- Links a gripper's sliding jaw to the user's finger and passes through a wiping seal.
- Datum: the back face, centred on the jaw's axis; distances outward.
- Jaw: flat face 13.9 wide, from −7 to +13 high; M6 thread on the axis; slip holes for 3 mm dowels at (±4, +7), 3.5 mm of each dowel in the jaw.
- Seal: stock X-ring, 31.42 bore, in a housing bored 32.6. It lies between 9.3 and 12.5 with the jaw closed, and between 1.2 and 4.4 with it open. The housing's front is at 14.0 when closed.
- Finger: four M5 screws on a 15 square standing on its corner, with 8 H7 sleeve seats 3 deep.
- Load: 453 N outward, 40 above the axis.
- Coolant and grit at the front must not get through to the jaw. 900 a year.

Seal and finger pattern fix most of this piece. The sleeve seats reach 14.6 mm from the axis, so a 31.95 mm diameter leaves 1.4 mm of wall and suits the stock X-ring. At 15 mm long, the finger face stands 1 mm clear of the housing when closed, and the seal stays on the cylindrical surface at both ends of the stroke.

It is turned from heat-treated 42CrMo4, which holds the M5 threads and the finger's moment. It is drilled on both faces, ground where the seal runs, and nickel-plated against coolant.

The M6 head sinks 6.3 mm, below the finger face. The finger threads are blind, with 1.1 mm left behind the drill's point, so only the central hole goes through. A 9.1 mm recess at the back takes an O-ring that shuts it. The dowels are pressed in here and slip into the jaw. A slim chamfer at the front leads the seal on.

CAD program (CadQuery, mm):

```python
"""Adapter. Its back lies on z = 0, and y is up. The finger face takes M5 screws and 8 mm centring sleeves."""

import math
import cadquery as cq

EDGE = 0.3  # broken edges and lead-ins
PITCH = {3: 0.5, 4: 0.7, 5: 0.8, 6: 1.0, 8: 1.25}
CORE = {3: 2.5, 4: 3.3, 5: 4.2, 6: 5.0, 8: 6.8}
CLEAR = {3: 3.4, 4: 4.5, 6: 6.6, 8: 8.5}
DRILL_POINT = 0.3  # length of a 118 degree point over its diameter
SLEEVE_D, SLEEVE_DEPTH, SLEEVE_M = 8, 3, 5
MAIN_M, MAIN_HEAD_D = 6, 11
JOINT_SEAT_D = 9.1
FACE_RING_DEPTH = 0.75  # for all cords of 1 mm
PIN_D = 3
PIN_IN = 4.5
PIN_PRESS_D = PIN_D - 0.02
JAW_PINS = ((-4, 7), (4, 7))  # across and up from the jaw's axis
ADAPTER_D = 31.95
ADAPTER_L = 15
ADAPTER_LEAD = (0.4, 0.8)  # radial, axial
ADAPTER_HEAD_DEPTH = 6.3
FINGER_SQUARE, FINGER_ANGLES = 15, (0, 90, 180, 270)  # stands on its corner
FINGER_THREAD = 11


def turned(angle, x, y=0):
    """The point (x, y), turned about the origin by angle in degrees."""
    c, s = math.cos(math.radians(angle)), math.sin(math.radians(angle))
    return x * c - y * s, x * s + y * c


def underside(z):
    """The plane at height z for holes drilled upward; (x, -y) on it lies at (x, y)."""
    return cq.Plane(origin=(0, 0, z), xDir=(1, 0, 0), normal=(0, 0, -1))


def from_below(points):
    return [(x, -y) for x, y in points]


FINGER_HOLES = [turned(a, FINGER_SQUARE / math.sqrt(2)) for a in FINGER_ANGLES]


def drilled_depth(size, thread):
    """A blind hole's full diameter goes two pitches past its thread."""
    return thread + 2 * PITCH[size]


def hole(*stages, mouth=0, point=True):
    """A stepped hole down from the origin: (diameter, depth) for each stage, a chamfered mouth and the drill's point."""
    first, (last, bottom) = stages[0][0] / 2, stages[-1]
    corners, top = [(0, 0), (first + mouth, 0)], mouth
    for d, depth in stages:
        corners += [(d / 2, -top), (d / 2, -depth)]
        top = depth
    corners.append((0, -bottom - DRILL_POINT * last * point))
    return (
        cq.Workplane("XZ")
        .polyline(list(dict.fromkeys(corners)))
        .close()
        .revolve(360, (0, 0, 0), (0, 1, 0))
        .val()
    )


def tapped(size, thread):
    """The stages of a blind tapped hole."""
    return (size, thread), (CORE[size], drilled_depth(size, thread))


r, (lead_r, lead_z) = ADAPTER_D / 2, ADAPTER_LEAD
adapter = (
    cq.Workplane("XZ")
    .polyline([(0, 0), (r - EDGE, 0), (r, EDGE), (r, ADAPTER_L - lead_z), (r - lead_r, ADAPTER_L), (0, ADAPTER_L)])
    .close()
    .revolve(360, (0, 0, 0), (0, 1, 0))
    .faces(">Z")
    .workplane(origin=(0, 0, ADAPTER_L))
    .cboreHole(CLEAR[MAIN_M], MAIN_HEAD_D, ADAPTER_HEAD_DEPTH)
)

sleeves = (
    cq.Workplane("XY", origin=(0, 0, ADAPTER_L))
    .pushPoints(FINGER_HOLES)
    .eachpoint(hole((SLEEVE_D, SLEEVE_DEPTH), mouth=EDGE, point=False), True)
)
threads = (
    cq.Workplane("XY", origin=(0, 0, ADAPTER_L - SLEEVE_DEPTH))
    .pushPoints(FINGER_HOLES)
    .eachpoint(hole(*tapped(SLEEVE_M, FINGER_THREAD - SLEEVE_DEPTH), mouth=EDGE), True)
)
joint_seat = cq.Workplane("XY").circle(JOINT_SEAT_D / 2).extrude(FACE_RING_DEPTH)
pins = (
    cq.Workplane(underside(0))
    .pushPoints(from_below(JAW_PINS))
    .eachpoint(hole((PIN_PRESS_D, PIN_IN + 1), mouth=EDGE), True)
)

result = adapter.cut(sleeves).cut(threads).cut(joint_seat).cut(pins)
```
